- Job: turn the line of a robot arm through 90° between its elbow joint and the forearm tube, with cables inside.
- Datum: the point where the joint's axis (x) crosses the forearm's axis (z).
- Joint side: a split clamp, 118 mm outside, ends at x = 53.5 mm. From there out the part needs a 91 mm waist, a 98.5 mm rim from 3.25 to 6.5 mm, and a pilot for an 86 mm socket with a 4 mm dowel in its end.
- Forearm side: a tube of 84 mm outside ends at z = 82. Its bore is 76 mm for 21 mm. It has eight radial M3 screws and one 3 mm dowel, 7 mm from its end, and is bonded on.
- Peak load: 200 N·m.
- It moves with the arm, so weight counts.
- 120 a year.

A hollow bend with two round ends at right angles would waste most of a milled block, and 120 a year pay for a pattern but not for a die. So it is sand-cast in A356 round one core, and only the two spigots are milled.

The outside runs smoothly from 118 mm at the joint to 84 mm at the tube. The wall is 5 mm in the middle of the bend and grows to 11.5 mm at the joint and 10 mm at the tube, where the machined ends need metal behind them. An inner flange 6 mm thick carries the joint's waist.

The forearm spigot is 20 mm long for the bond. It is the weakest section: 75.9 mm outside and 64.4 mm inside, it sees about 10 MPa at 200 N·m, before the screw holes. The open bore lets the cables through.

The model, in CadQuery:

```python
"""Elbow."""

import math
import cadquery as cq

PLAY = 0.1  # on the diameter of the large spigots
PRESS = 0.02
LEAD_IN = 0.5
RUNNING_GAP = 0.5
ELBOW_OFFSET = 145
PIN_L, PIN_PROUD = 10, 3


class ForearmRoot:
    outer, spigot, bore, screw, inset, count = 84, 76, 64, 3, 7, 8


class MediumCoupling:
    """A seam that comes apart, at each joint's output: two rims, piloted and pinned, that a split clamp wedges face to face. z runs from the link's shoulder.

    The two screws pull with 3.5 kN each, which the flank turns into 24 kN along the axis. Peak bending takes 8.7 kN of that,
    and friction alone carries 300 N m, against a peak of 200.
    """

    outer, rim, waist, spigot, bore, depth, width = 118, 98.5, 91, 86, 72, 9, 13
    lip = width / 4
    face = width / 2


NECK_WEB = 5
CASE_FLANGE = 3
DOWEL = 4
NECK_Z = 70
CLAMP = 5  # thickness of the clamp ring
OUT = CASE_FLANGE + CLAMP + RUNNING_GAP + MediumCoupling.width
LONG_SPIGOT = 20
ELBOW_X, ELBOW_Z, ELBOW_FULL, ELBOW_WALL, ELBOW_BORE = ELBOW_OFFSET - NECK_Z - OUT, 82, 2.1, 5, 95


def elbow_body(hollow=False):
    """A quarter bend that narrows from the elbow joint to the forearm; hollow gives the room inside it."""
    wide, narrow, sections = MediumCoupling, ForearmRoot, []
    for k in range(5):
        turn = k * math.pi / 8
        across = math.sin(turn) ** (2 / ELBOW_FULL)
        along = max(math.cos(turn), 0) ** (2 / ELBOW_FULL) * (k < 4)
        inner = cq.Vector(ELBOW_X - (ELBOW_X - narrow.outer / 2) * across, 0, ELBOW_Z - (ELBOW_Z - wide.outer / 2) * along)
        outer = cq.Vector(ELBOW_X - (ELBOW_X + narrow.outer / 2) * across, 0, ELBOW_Z - (ELBOW_Z + wide.outer / 2) * along)
        half = (narrow.outer + (wide.outer - narrow.outer) * math.cos(turn) ** 2) / 2
        ends = (wide.outer - ELBOW_BORE if k < 2 else narrow.outer - narrow.bore) / 2
        wall = ELBOW_WALL + (ends - ELBOW_WALL) * math.cos(2 * turn) ** 2 if hollow else 0
        reach = (inner - outer).normalized() * ((inner - outer).Length / 2 - wall)
        middle = (inner + outer) * 0.5
        turns = [n * math.pi / 12 for n in range(24)]
        points = [middle + reach * math.cos(t) + cq.Vector(0, (half - wall) * math.sin(t), 0) for t in turns]
        edge = cq.Edge.makeSpline(points, periodic=True, parameters=list(range(25)))
        sections.append(cq.Wire.assembleEdges([edge]))
    return cq.Workplane(obj=cq.Solid.makeLoft(sections))


def elbow_web():
    """The inner flange that carries the coupling's waist."""
    seam = MediumCoupling
    return (
        cq.Workplane("YZ", origin=(ELBOW_X, 0, 0))
        .circle((seam.outer - 10) / 2)
        .circle((seam.bore + 0.4) / 2)
        .extrude(-NECK_WEB - 1)
    )


elbow = elbow_body().cut(elbow_body(hollow=True)).union(elbow_web())

# coupling to the elbow joint, turned about x
seam = MediumCoupling
length = seam.depth - RUNNING_GAP
pilot = (seam.spigot - PLAY) / 2
bore = (seam.bore + 0.4) / 2
coupling = (
    cq.Workplane("XY", origin=(ELBOW_X, 0, 0))
    .polyline([
        (0, bore),
        (0, seam.waist / 2),
        (seam.lip, seam.waist / 2),
        (seam.lip, seam.rim / 2),
        (seam.face, seam.rim / 2),
        (seam.face, pilot),
        (length - LEAD_IN, pilot),
        (length, pilot - LEAD_IN),
        (length, bore),
    ])
    .close()
    .revolve(360, (0, 0, 0), (1, 0, 0))
)
elbow = elbow.union(coupling)

# the dowel in the coupling's end, with the drill's point
d, depth = DOWEL - PRESS, PIN_L - PIN_PROUD + 1
end_pin = (
    cq.Workplane("XY", origin=(ELBOW_X + length, 0, (seam.spigot + seam.bore) / 4))
    .polyline([(0.2, 0), (0.2, d / 2), (-depth, d / 2), (-depth - 0.3 * d, 0)])
    .close()
    .revolve(360, (0, 0, 0), (1, 0, 0))
)
elbow = elbow.cut(end_pin)

# long spigot for the forearm, turned about z
seam = ForearmRoot
pilot = (seam.spigot - PLAY) / 2
bore = (seam.bore + 0.4) / 2
spigot = (
    cq.Workplane("XZ", origin=(0, 0, ELBOW_Z))
    .polyline([
        (bore, 0),
        (pilot, 0),
        (pilot, LONG_SPIGOT - LEAD_IN),
        (pilot - LEAD_IN, LONG_SPIGOT),
        (bore, LONG_SPIGOT),
    ])
    .close()
    .revolve(360, (0, 0, 0), (0, 1, 0))
)
elbow = elbow.union(spigot)

# threads for the seam's radial screws
screw_hole = (
    cq.Workplane("YZ", origin=(seam.bore / 2 - 2, 0, ELBOW_Z + seam.inset))
    .circle(seam.screw / 2)
    .extrude(10)
)
for k in range(seam.count):
    elbow = elbow.cut(screw_hole.rotate((0, 0, 0), (0, 0, 1), 360 * (k + 0.5) / seam.count))

# the radial dowel that clocks the bonded seam
cross_pin = (
    cq.Workplane("YZ", origin=(-seam.bore / 2 + 2, 0, ELBOW_Z + seam.inset))
    .circle((seam.screw - PRESS) / 2)
    .extrude(-10)
)
elbow = elbow.cut(cross_pin)

result = elbow
```
